Design the front edge member of a bag table. It ties two posts together and supports the front of a 3 mm steel deck.

- Datum: the floor, the plane of the posts' front faces, and the middle between the posts.
- The posts are 80 mm wide, centred 710 mm left and right of the middle. The member lies against their front faces.
- The deck's underside is 930 mm above the floor, and its front edge reaches 44 mm in front of the posts.
- A cylinder presses on the deck with up to 480 N. Take all of it at mid-span.
- Bags are drawn over this edge, in dusty air. Both ends will be closed with welded plates.
- 20 a year.

The deck reaches 44 mm past the posts, so a member 50 mm deep from front to back supports its edge fully. I take 50 × 70 × 3 hollow section in S235, set with the 70 mm upright.

At mid-span 480 N gives 480 × 1.34 / 4 = 161 N m. With a modulus of about 12,600 mm³ this is 13 MPa, and the sag is about 0.26 mm.

The tube is sawn to 1,380 mm. It laps each post by 20 mm, enough for a weld to the post's face. With both ends closed, air heated by welding could not escape, so a 6 mm vent is drilled near each end, low in the front wall. The tube is then painted with the frame.

The part in CadQuery (millimetres):

```python
"""Table beam. Its origin lies on the tube's axis at mid-length, 895 above the floor and 25 in front of the posts' front faces."""

import cadquery as cq

SIDES = (-1, 1)  # left, right
TABLE_TUBE = (50, 70, 3)
TABLE_BEAM_L = 1380
TABLE_VENT = (680, -23)
TABLE_VENT_D = 6


def along_x(length, width, height, wall):
    """Cold-formed hollow section, EN 10219."""
    bore = (
        cq.Workplane("XY")
        .box(length, width - 2 * wall, height - 2 * wall)
        .edges("|X")
        .fillet(wall)
    )
    return cq.Workplane("XY").box(length, width, height).edges("|X").fillet(2 * wall).cut(bore)


def make_table_beam():
    vents = (
        cq.Workplane("XZ", origin=(0, -TABLE_TUBE[0] / 2, 0))
        .pushPoints([(s * TABLE_VENT[0], TABLE_VENT[1]) for s in SIDES])
        .circle(TABLE_VENT_D / 2)
        .extrude(-10)
    )
    return along_x(TABLE_BEAM_L, *TABLE_TUBE).cut(vents)


result = make_table_beam()
```
